- This wall closes the left side of an electronics case, lets the cooling air in and carries two rear sockets.
- Datum, mm: x inward from its outer face, y back from the unit's face, z up from the case underside. Case: y 2.6–498.5, 110 high.
- Pump socket, 60 solder tails: rear face, centre (x14.5,z61), insert 13.4×69.4, M3 79 apart, upright. Remote D-sub 37: (x38.7,z40), upright, posts 63.5 apart. Both are wired on the bench.
- Floor tray, flange 9.4 high: M3 at z5.6,y10/267/481.5 and, at the rear, x16.
- Front frame, reaching y14.6: M3 at y8.2,z20/90.
- Control board posts: M3 at z47.5,y92.5/186/279.5; board z14–101.
- Cover: M3 at x5.6,y143.5/357.5 and x22,y491.7.
- Rear plate: x from 51.3; M3 at x45.5,z78.4. Serial plate: x from 26, above z82.5.
- Air 45 m³/h; foam dam at y346–354. No opening wider than 2.5.
- Plugs push and pull on the rear face. Dusty room air, damp cloth.
- 1,500 a year.

A socket with sixty solder tails can't be wired well inside a closed case, so the wall turns the rear corner and brings both sockets with it. The return is 51 mm wide, with a step cut out for the serial plate. The looms are finished on the bench and the wall is screwed on afterwards.

It is 1.21 mm DC01 steel, turret-punched, folded and zinc-plated. That gauge just takes a countersunk head 1.2 mm high. The pump socket screws into drawn collars with 2.3 mm of thread.

Air enters through two rows of upright slots, 20 x 2 mm, level with the board's upper and lower edges. The band between them stays whole for the post screws. At 3.5 mm pitch the webs are 1.5 mm, wider than the sheet is thick. The lower row starts at z 9.5, just above the tray's flange. About 190 slots lie ahead of the dam: 190 x 39 mm² = 74 cm², so the air enters at 0.0125 / 0.0074 = 1.7 m/s.

Both rows run on behind the dam, where some warm air can escape. I accept that until the flow is measured.

The model, in CadQuery:

```python
"""Left wall.

Heights start under the feet, 12 mm below the case underside.
RETURN_X, SERIAL_X, REMOTE_AT and PUMP_AT give x from the case's middle, negative towards this wall.
"""

import math

import cadquery as cq

T, BEND_R = 1.21, 1
BEND = T + BEND_R
FLANGE = 12
SCREW_EDGE = 5.6
RELIEF_W, RELIEF_DEPTH, SCREW_RELIEF = 2, 0.8, 10
M3 = 3
COLLAR_H = 1.1
CSK_HEAD, CSK_HOLE = 5.5, 3.9
FOOT_H = 12
PLATE_T = 2.28
FILM = 0.28
SIDE, CASE_H, REAR = 100, 110, 498.5
BOTTOM = FOOT_H
TOP = FOOT_H + CASE_H
FRONT = FILM + PLATE_T
LID = TOP - T
BACK = REAR - T  # the rear plate laps under its neighbours without joggles
SEAM = 0.3
RETURN_X, SERIAL_X, SERIAL_Z = -49, (-74, 2), 94.5
SLOT_W = 2
SLOT_PITCH = 3.5
SLOT_L = 20
WALL_VENTS = [((16, 105), 101), ((16, 31.5), 135)]
REMOTE_AT = (-61.3, 52)
DSUB37_POSTS = 63.5
PUMP_AT = (-85.5, 73)
PUMP_CUT = (14, 70)
PUMP_SCREWS = 79
PCB_HOLE = 3.2
WALL_POSTS = [(92.5, 59.5), (186, 59.5), (279.5, 59.5)]
UP = (0, 0, 1)
LEFT = (-1, 0, 0)

# The wall lies flat: x runs aft, y up the case and z inwards from the outer face.
OUTER_FACE = cq.Workplane("YX")  # points are (up, aft)
TOP_FACE = cq.Workplane("ZX", origin=(0, LID, 0))  # points are (inwards, aft)
REAR_FACE = cq.Workplane("YZ", origin=(REAR, 0, 0))  # points are (up, inwards)

REAR_ROW = BACK - SCREW_EDGE
FRONT_ROW = FRONT + SCREW_EDGE
COVER_SCREWS_Y, FRAME_SCREWS_Z = (143.5, 357.5), (32, 102)
COVER_WALL = [(SCREW_EDGE, y) for y in COVER_SCREWS_Y]
COVER_RETURN = [(SIDE - 78, REAR_ROW)]
WALL_FLOOR = [(BOTTOM + SCREW_EDGE, y) for y in (10, 267, 481.5)]
WALL_FRAME = [(z, FRONT_ROW) for z in FRAME_SCREWS_Z]
WALL_BOARD = [(z, y) for y, z in WALL_POSTS]
RETURN_FLOOR = [(BOTTOM + SCREW_EDGE, SIDE - 84)]
RETURN_REAR = [(90.4, SIDE - 54.5)]


def countersinks(body, face, points):
    return body.copyWorkplane(face).pushPoints(points).cskHole(CSK_HOLE, CSK_HEAD, 90, T)


def collars(body, face, points):
    """Drawn and tapped collars in the sheet with this outer face."""
    bosses = face.workplane(offset=-T).pushPoints(points).circle((M3 + T) / 2).extrude(-COLLAR_H)
    holes = face.pushPoints(points).circle(M3 / 2).extrude(-T - COLLAR_H)
    return body.union(bosses).cut(holes)


def flange(body, start, end, height, up=UP):
    """A square fold along the outer corner from start to end, with the sheet on its left; it is relieved at its ends."""
    along = cq.Vector(*end) - cq.Vector(*start)
    plane, length = cq.Plane(start, along, up), along.Length
    relief = BEND + RELIEF_DEPTH
    reliefs = (
        cq.Workplane(plane)
        .pushPoints([(-RELIEF_W / 2, relief / 2), (length + RELIEF_W / 2, relief / 2)])
        .rect(RELIEF_W, relief)
        .extrude(T)
    )
    inner = BEND - BEND_R * math.sqrt(0.5)
    outer = BEND - BEND * math.sqrt(0.5)
    fold = (
        cq.Workplane(cq.Plane(start, plane.yDir, plane.xDir))
        .moveTo(0, BEND)
        .lineTo(0, height)
        .lineTo(T, height)
        .lineTo(T, BEND)
        .threePointArc((inner, inner), (BEND, T))
        .lineTo(BEND, 0)
        .threePointArc((outer, outer), (0, BEND))
        .close()
        .extrude(length)
    )
    return body.cut(reliefs).union(fold)


reach, step = SIDE + RETURN_X, SIDE + SERIAL_X[0] - SEAM

# Sheet and its folds
wall = cq.Workplane("XY", origin=(FRONT, BOTTOM, 0)).box(
    REAR - BEND - FRONT, LID - BEND - BOTTOM, T, centered=False
)
wall = flange(wall, (REAR, BOTTOM, 0), (REAR, LID - BEND, 0), reach)
wall = flange(wall, (REAR - 8, LID, 0), (FRONT, LID, 0), FLANGE)
wall = flange(wall, (REAR, LID, step), (REAR, LID, FLANGE + 1), FLANGE, up=LEFT)

# Cover screws, with the bend relieved at those along the wall
wall = wall.cut(
    cq.Workplane("XY")
    .pushPoints([(y, LID - BEND / 2) for y in COVER_SCREWS_Y])
    .rect(SCREW_RELIEF, BEND)
    .extrude(BEND)
)
wall = collars(wall, TOP_FACE, COVER_WALL + COVER_RETURN)

# Step in the return
wall = wall.cut(
    REAR_FACE.moveTo(SERIAL_Z - SEAM, step)
    .rect(LID - SERIAL_Z + SEAM, reach - step, centered=False)
    .extrude(-T)
)

# Pump
pump_x, pump_z = SIDE + PUMP_AT[0], PUMP_AT[1]
wall = wall.cut(REAR_FACE.moveTo(pump_z, pump_x).rect(PUMP_CUT[1], PUMP_CUT[0]).extrude(-T))
wall = collars(
    wall, REAR_FACE, [(pump_z - PUMP_SCREWS / 2, pump_x), (pump_z + PUMP_SCREWS / 2, pump_x)]
)

# Remote connector
remote_x, remote_z = SIDE + REMOTE_AT[0], REMOTE_AT[1]
wall = wall.cut(REAR_FACE.moveTo(remote_z, remote_x).rect(DSUB37_POSTS - 6, 11).extrude(-T))
wall = wall.cut(
    REAR_FACE.pushPoints(
        [(remote_z - DSUB37_POSTS / 2, remote_x), (remote_z + DSUB37_POSTS / 2, remote_x)]
    )
    .circle(PCB_HOLE / 2)
    .extrude(-T)
)

wall = countersinks(wall, OUTER_FACE, WALL_FLOOR + WALL_FRAME + WALL_BOARD)
wall = countersinks(wall, REAR_FACE, RETURN_FLOOR + RETURN_REAR)

# Vents
slot_centres = [(u + k * SLOT_PITCH, v) for (u, v), count in WALL_VENTS for k in range(count)]
wall = wall.cut(cq.Workplane("XY").pushPoints(slot_centres).slot2D(SLOT_L, SLOT_W, 90).extrude(T))

result = wall
```
